A two-blade beech propeller is clamped on a motor shaft by one M8 lock nut. Design what goes between nut and wood.

The hub is 38 mm across and 16 mm thick, and it sits on a flat 30 mm motor seat. The M8 stud stands 14 mm out of the hub, and the nut, 13 mm across flats, needs 9.2 mm of that. The drive peaks at 3 N m, all carried by friction at the hub's faces, so we tighten to a clamp force of about 2 kN. Keep the pressure on the beech below 5 N/mm². The assembly turns at up to 7,000 rpm outdoors, so the part must run true. We build 150 aircraft a year with one of these each.

Under the bare nut, 2 kN would press on about 95 mm² of beech, some 21 N/mm², and crush it. A disc of 30 mm with an 8.4 mm hole has 651 mm² and brings that down to 3.1 N/mm². It also matches the motor's seat on the other side, so the wood is squeezed between equal faces.

I turn it from 6061 bar. Bore and rim come from one axis, which keeps it balanced at 7,000 rpm, and aluminium doesn't rust against damp wood.

It is 3 mm thick in the middle, which leaves 11 mm of stud for a nut that needs 9.2. From there it slopes to 1 mm at the rim, where little bending is left to carry. The flat on top is 18 mm across, wider than the nut's 15 mm corners.

The model, in OpenSCAD:

```openscad
// Pusher washer.

$fn = 96;

PUSHER_WASHER = [30, 3];
WASHER_PROFILE = [[9, PUSHER_WASHER[1]], [PUSHER_WASHER[0] / 2, 1], [PUSHER_WASHER[0] / 2, 0]];
WASHER_BORE = 8.4;

module washer(profile, bore) {
    rotate_extrude()
        polygon(concat(
            [[bore / 2, profile[0][1]]],
            profile,
            [[bore / 2, profile[len(profile) - 1][1]]]
        ));
}

washer(WASHER_PROFILE, WASHER_BORE);
```
